The wrist links a parallelogram arm to the holder for a laboratory electrode, and lets the holder tilt so that the electrode can be set upright.

Measure from the point midway between the two link pins. These are 3 × 30 mm and lie 10 mm above and below it. The links come from behind, swing 57° up and down, and close to 11 mm apart; their eyes are 23 mm wide and 7 mm across.

The holder tilts on a crosswise M3 bolt 18 mm ahead. Its ears are 24 mm apart and press with 250 N on friction washers, 7 mm across and 0.5 mm thick, one on each side of the wrist. The holder's rear wall is 6.1 mm ahead of the bolt's axis. Tilt must reach 15° each way, then stop.

The electrode hangs 63.5 mm ahead of the bolt, with up to 7.1 N on it from hand, weight and extra probes. Samples may splash. Yearly need: 8,000.

Two joints at right angles to the reach, one behind the other, lead to a fork for the links and a tongue for the holder. Both come out of one ABS injection mould, opened along the tongue. Side cores form the crosswise holes and the cheeks' outsides, which have no draft.

The fork's cheeks are 24 mm apart at the pins and 30 mm over their outsides. A 2.5 mm web joins them 4.5 mm ahead of the pins, which clears the links' 3.5 mm eye radius by 1 mm. The load gives 7.1 × (63.5 + 18) = 579 N mm, or 53 N on each pin with the links 11 mm apart; 3 mm cheeks carry that easily.

The tongue is 23 mm wide at the bolt, which leaves the ears room for both washers. It is 9 mm high and cored from behind to keep its walls even. The core stops 3.5 mm short of the bolt's axis, so the 7 mm washers press on solid plastic.

Its nose ends 5 mm ahead of the axis. The corners, 6.6 mm from the axis, meet the holder's rear wall after about 18° of tilt.

The part in build123d (millimetres):

```python
"""Wrist."""

from math import radians, tan
from build123d import *

DRAFT, FINE_DRAFT = 1, 0.5  # on the moulded walls
LINK_W = 23
LINK_R = 3.5
PIN_HOLE = 2.96
BOLT_HOLE = 3.2
EAR_R = 5.5
WASHER_T = 0.5
UPPER_PITCH = 20
BRACKET_W, GAP = 30, LINK_W + 2 * WASHER_T
WEB = 2.5
PLATE_X, PLATE_H, TONGUE_X, TONGUE_T, TONGUE_NOSE = 4.5, 19, 18, 9, 5
HEAD_WALL = 2
WRIST_PIVOTS = [Vector(0, -UPPER_PITCH / 2), Vector(0, UPPER_PITCH / 2)]


def side(point):
    """A point of the arm's side view, as a place."""
    return Pos(point.X, 0, point.Y)


def jaw(point, opens):
    """The room between two cheeks: GAP wide at this point of the side view, with draft toward `opens`."""
    reach, flare = 60, 60 * tan(radians(FINE_DRAFT))
    with BuildPart() as room:
        with BuildSketch(Plane((point.X, 0, point.Y), x_dir=(0, 1, 0), z_dir=Vector(0, 1, 0).cross(Vector(opens)))):
            Polygon((flare - GAP / 2, -reach), (GAP / 2 - flare, -reach), (GAP / 2 + flare, reach), (-GAP / 2 - flare, reach), align=None)
        extrude(amount=reach, both=True)
    return room.part


WRIST_JAW = (Vector(0, 0), (-1, 0, 0))


def bracket(cheek, web, width, room, pins, bolts=()):
    """Two cheeks joined by a web, with tight holes for pins and clear ones for bolts."""
    with BuildPart() as part:
        extrude(Plane.XZ * cheek, width / 2, both=True)
        add(jaw(*room), mode=Mode.SUBTRACT)
        extrude(Plane.XZ * web, width / 2, both=True)
        for places, d in ((pins, PIN_HOLE), (bolts, BOLT_HOLE)):
            for place in places:
                with Locations(side(place)):
                    Cylinder(d / 2, width, rotation=(90, 0, 0), mode=Mode.SUBTRACT)
    return part.part


with BuildSketch() as web:
    with Locations((PLATE_X + WEB / 2, 0)):
        Rectangle(WEB, PLATE_H)
with BuildSketch() as cheek:
    SlotCenterToCenter(UPPER_PITCH, 2 * EAR_R, rotation=90)
root = PLATE_X + WEB
with BuildPart() as wrist:
    add(bracket(cheek.sketch, web.sketch, BRACKET_W, WRIST_JAW, WRIST_PIVOTS))
    with BuildSketch(Plane.YZ.offset(root)):
        RectangleRounded(LINK_W + 2 * (TONGUE_X - root) * tan(radians(FINE_DRAFT)), TONGUE_T, 0.6)
    extrude(amount=TONGUE_X + TONGUE_NOSE - root, taper=FINE_DRAFT)
    with BuildSketch(Plane.YZ.offset(PLATE_X)):  # cored from behind
        RectangleRounded(LINK_W - 2 * WEB, TONGUE_T - 2 * HEAD_WALL, 1)
    extrude(amount=TONGUE_X - PLATE_X - LINK_R, taper=DRAFT, mode=Mode.SUBTRACT)
    with Locations((TONGUE_X, 0, 0)):
        Cylinder(BOLT_HOLE / 2, BRACKET_W, rotation=(90, 0, 0), mode=Mode.SUBTRACT)

result = wrist.part
```
